Design one of the two side uprights of a small instrument column; this one stands on the far side, at +y. Use its lower front corner as datum, with x to the rear and z up. It stands on a plate that ends at x = 80 and is screwed from below with M4 at x = 11, 40 and 69. A lift stage lies against its front edge, held by M4 screws at z = 166, 270 and 374; the stage's top is at z = 397. Against its inner face lies a cross web, from x = 7 to 21, with M4 threads at x = 14 and every 50 mm from z = 49 to 349. No screw may stand proud of the outer face.

The lift carries 2 kg, hung 144 mm in front of the front edge, shared by both uprights. Quantity: 40 a year.

Half of 20 N at 144 mm is 1.4 N m. On the narrow top, 8 mm thick and 40 deep, that gives 1,400 / (8 x 40² / 6) = 0.7 MPa apart from the holes. Strength is no issue, so screws and stiffness set the shape.

Flat 6061 bar, 8 mm thick, takes M4 threads in its edge with 2 mm of metal on each side, and hides countersunk heads on the outer face. The upright is 80 mm deep at the foot, flush with the plate, which spreads the three foot screws over 58 mm. Above z = 172 the rear edge slopes in to 40 mm at the top, because a push on the column bends it most at the foot.

The outer face is milled first, and the holes in the edges are drilled in a jig. The front edge stays one straight line from foot to top, because the stage is pulled against it.

CAD program (build123d, mm):

```python
"""Far gusset."""

from collections import namedtuple
from build123d import *

PITCH = {3: 0.5, 4: 0.7, 5: 0.8, 6: 1.0, 8: 1.25}  # ISO 261 coarse
TAP_DRILL = {3: 2.5, 4: 3.3, 5: 4.2, 6: 5.0, 8: 6.8}
CLEARANCE = {3: 3.4, 4: 4.5, 5: 5.5, 6: 6.6}  # ISO 273 medium
COUNTERBORE = {3: 6.5, 4: 8, 5: 10, 6: 11}
SUNK_HEAD = 2.24  # ISO 10642 head, in diameters
PILOT_PITCHES = 2  # a blind tap drill runs so far past its thread
GUSSET_X, GUSSET_T, GUSSET_H, GUSSET_FOOT, GUSSET_TOP, GUSSET_KNEE = -11, 8, 397, 80, 40, 172
GUSSET_TOP_R, GUSSET_KNEE_R = 4, 30
GUSSET_FOOT_SCREWS = (11, 40, 69)
WEB_T = 14
WEB_X = -4
WEB_SCREW_Z = [49 + 50 * k for k in range(7)]
STAGE_L = 275
STAGE_Z = GUSSET_H - STAGE_L  # over the foot plate
STAGE_SCREW_Z = (44, 148, 252)
Holes = namedtuple("Holes", "kind size way points depth blind sink", defaults=(False, 0))
WAYS = {"+X": (1, 0, 0), "-X": (-1, 0, 0), "+Y": (0, 1, 0), "-Y": (0, -1, 0), "+Z": (0, 0, 1), "-Z": (0, 0, -1)}


def on(way, level, points):
    """A face's side and its points; each point gives the two coordinates that lie in the face."""
    k = "XYZ".index(way[1])
    return way, [(*p[:k], level, *p[k:]) for p in points]


GUSSET_HOLES = {side: {
    "web": Holes("sunk", 4, *on(way, side * GUSSET_T / 2, [(WEB_X + WEB_T / 2 - GUSSET_X, z) for z in WEB_SCREW_Z]), GUSSET_T),
    "foot": Holes("tap", 4, *on("-Z", 0, [(x, 0) for x in GUSSET_FOOT_SCREWS]), 12, True),
    "stage": Holes("tap", 4, *on("-X", 0, [(0, STAGE_Z + z) for z in STAGE_SCREW_Z]), 11, True)} for side, way in ((-1, "-Y"), (1, "+Y"))}
HIGH = (Align.CENTER, Align.CENTER, Align.MAX)


def mouths(holes):
    return [Plane(p, z_dir=WAYS.get(holes.way, holes.way)).location for p in holes.points]


def drill(table):
    """Cuts a table's holes into the part being built."""
    for holes in table.values():
        d, deep = holes.size, holes.depth
        steps = {"tap": [(d, deep)], "ream": [(d, deep)], "drill": [(d, deep)]}.get(holes.kind) or [(CLEARANCE[d], deep)]
        if holes.kind == "tap" and holes.blind:
            steps.append((TAP_DRILL[d], deep + PILOT_PITCHES * PITCH[d]))
        if holes.sink:
            steps.append((COUNTERBORE[d], holes.sink))
        with Locations(*mouths(holes)):
            for across, depth in steps:
                Cylinder(across / 2, depth, align=HIGH, mode=Mode.SUBTRACT)
            if holes.kind == "sunk":
                Cone(d / 2, SUNK_HEAD * d / 2, (SUNK_HEAD - 1) * d / 2, align=HIGH, mode=Mode.SUBTRACT)


def outline(points, plane=Plane.XZ):
    """A sketch of a polygon; a third number rounds that corner."""
    with BuildSketch(plane) as sketch:
        Polygon(*[p[:2] for p in points], align=None)
        for p in points:
            if len(p) > 2:
                fillet(sketch.vertices().sort_by_distance(p[:2])[0], p[2])
    return sketch.sketch


GUSSET_OUTLINE = [(0, 0), (GUSSET_FOOT, 0), (GUSSET_FOOT, GUSSET_KNEE, GUSSET_KNEE_R), (GUSSET_TOP, GUSSET_H, GUSSET_TOP_R), (0, GUSSET_H)]


def make_near_gusset():
    with BuildPart() as gusset:
        extrude(outline(GUSSET_OUTLINE), GUSSET_T / 2, both=True)
        drill(GUSSET_HOLES[-1])
    return gusset.part


near = make_near_gusset()
with BuildPart() as gusset:
    mirror(near, Plane.XZ)

result = gusset.part
```
